This part carries one finger of a robot hand on the palm frame. Take the knuckle pin as datum.

- Finger: its cheeks stand 8.2 mm apart, are rounded to 3.3 mm about the pin, and swing 90° toward the palm. The 2 mm pin turns in a bronze bush, 3 mm outside and 8 mm long, which your part holds.
- Coupler: a 3 mm thick link that curls the finger. Its fixed 2 mm pin lies 2.3 mm behind and 5.1 mm above the datum. The link swings with the finger, from pointing up to pointing out of the palm.
- Frame: its flat front is 2.5 mm to the palm side of the datum, and its top edge 5.7 mm below. It has M2 threads 6 mm to each side and a 2 mm dowel in the middle, all 8 mm below.

The coupler pulls with up to an estimated 530 N. Fingers stand 19.2 mm apart. We need 800 a year, for dry indoor use.

The job is to hold two pins close together, stiffly, inside an 8.2 mm fork. The tongue is 8 mm wide, which leaves 0.1 mm a side. A 3.2 mm slot for the coupler splits it into cheeks of 2.4 mm.

I mill it from 420 stainless. It is about three times as stiff as aluminium, and any movement of the coupler's pin is magnified at the fingertip. The rim round that pin is 1.1 mm, so 530 N gives 530 / (4 × 1.1 × 2.4) = 50 MPa.

A front wall ties the cheeks together. It stops 1.5 mm above the knuckle pin, because the coupler swings out over it as the finger closes.

The flange is 17.6 mm wide and 3 mm thick. Its top lies 4.3 mm below the pin, 1 mm clear of the finger's rounded cheeks. The tongue rests on the frame's top edge. Two countersunk M2 screws clamp the flange and a 2.03 mm hole locates it on the dowel.

The part in CadQuery (millimetres):

```python
"""Knuckle bracket. Its origin is the knuckle pin."""

import math
import cadquery as cq


def polar(radius, angle, about=(0, 0)):
    return about[0] + radius * math.cos(math.radians(angle)), about[1] + radius * math.sin(math.radians(angle))


PIN_SEAT = 2
DOWEL_SLIP = 2.03
BUSH_SEAT = 3
LEAD_IN = 0.3
M2_CLEAR = 2.2
M2_SINK = 4.5
SIDE_PLAY = 0.1
TONGUE_W = 8
BOSS_R = 2.1
KNUCKLE = (-3.5, 0)
KNUCKLE_STAY = polar(5.6, 66, KNUCKLE)
COUPLER_T = 3
GUIDE_W = COUPLER_T + 2 * SIDE_PLAY
TONGUE_FRONT, TONGUE_BACK, TONGUE_TOP, FRONT_WALL_TOP, FRONT_WALL_T = -4.5, 2, 7, 1.5, 1.5
CROWN = (TONGUE_FRONT + 2.5, TONGUE_TOP - 2.7, 2.5)  # centre and radius of the tongue's top
FLANGE_W, FLANGE_Y, FLANGE_Z = 17.6, (-5.5, -2.5), (-15, -4.3)
RAIL_DROP = -5.7
BRACKET_SCREWS, BRACKET_DOWEL = [(-6, -8), (6, -8)], (0, -8)
FRONT = "XZ"  # outlines as (x, z); its normal is -y
SIDE = "YZ"


def belt(plane, *wheels):
    """The outline of a belt laid anticlockwise round wheels (x, y, r): r > 0 is a round, r = 0 a corner."""
    spans = []
    for (xa, ya, ra), (xb, yb, rb) in zip(wheels, wheels[1:] + wheels[:1]):
        way = math.degrees(math.atan2(yb - ya, xb - xa) + math.asin((ra - rb) / math.hypot(xb - xa, yb - ya)))
        spans.append((polar(ra, way - 90, (xa, ya)), polar(rb, way - 90, (xb, yb)), way))
    outline = cq.Workplane(plane).moveTo(*spans[-1][1])
    for (x, y, r), (_, _, way_in), (leaves, goes_to, way_out) in zip(wheels, spans[-1:] + spans, spans):
        if r:
            turn = (way_out - way_in) % 360
            outline = outline.threePointArc(polar(r, way_in + turn / 2 - 90, (x, y)), leaves)
        outline = outline.lineTo(*goes_to)
    return outline.close()


def slot(y, low, high, width, depth):
    """An upright slot between end centres at heights low and high, cut along y from the given y."""
    return (
        cq.Workplane(FRONT, origin=(0, y, 0))
        .center(0, (low + high) / 2)
        .slot2D(high - low + width, width, 90)
        .extrude(depth)
    )


BRACKET_STAY = (KNUCKLE_STAY[0] - KNUCKLE[0], KNUCKLE_STAY[1])

tongue = belt(
    SIDE,
    (FLANGE_Y[0], RAIL_DROP, 0),
    (TONGUE_BACK, RAIL_DROP, 0),
    (*BRACKET_STAY, BOSS_R),
    CROWN,
    (FLANGE_Y[0], FLANGE_Z[1], 0),
).extrude(TONGUE_W / 2, both=True)

flange = (
    cq.Workplane(FRONT, origin=(0, FLANGE_Y[1], 0))
    .center(0, sum(FLANGE_Z) / 2)
    .rect(FLANGE_W, FLANGE_Z[1] - FLANGE_Z[0])
    .extrude(FLANGE_Y[1] - FLANGE_Y[0])
    .edges("|Y and <Z")
    .fillet(2)
    .edges("|Y and >Z")
    .fillet(0.8)
)

bracket = (
    tongue.union(flange)
    .cut(slot(TONGUE_FRONT + FRONT_WALL_T, -1, 12, GUIDE_W, -12))
    .cut(slot(0, FRONT_WALL_TOP + GUIDE_W / 2, 12, GUIDE_W, 12))
)

# reamed holes along x, with a lead-in on one side
bracket = (
    bracket.copyWorkplane(cq.Workplane(SIDE, origin=(TONGUE_W / 2, 0, 0)))
    .pushPoints([(0, 0)])
    .cskHole(BUSH_SEAT, BUSH_SEAT + 2 * LEAD_IN, 90)
    .copyWorkplane(cq.Workplane(SIDE, origin=(TONGUE_W / 2, 0, 0)))
    .pushPoints([BRACKET_STAY])
    .cskHole(PIN_SEAT, PIN_SEAT + 2 * LEAD_IN, 90)
)

# M2 countersunk screws and the dowel between them
bracket = (
    bracket.copyWorkplane(cq.Workplane(FRONT, origin=(0, FLANGE_Y[0], 0)))
    .pushPoints(BRACKET_SCREWS)
    .cskHole(M2_CLEAR, M2_SINK, 90)
    .copyWorkplane(cq.Workplane(FRONT, origin=(0, FLANGE_Y[0], 0)))
    .pushPoints([BRACKET_DOWEL])
    .cskHole(DOWEL_SLIP, DOWEL_SLIP + 2 * LEAD_IN, 90)
)

result = bracket
```
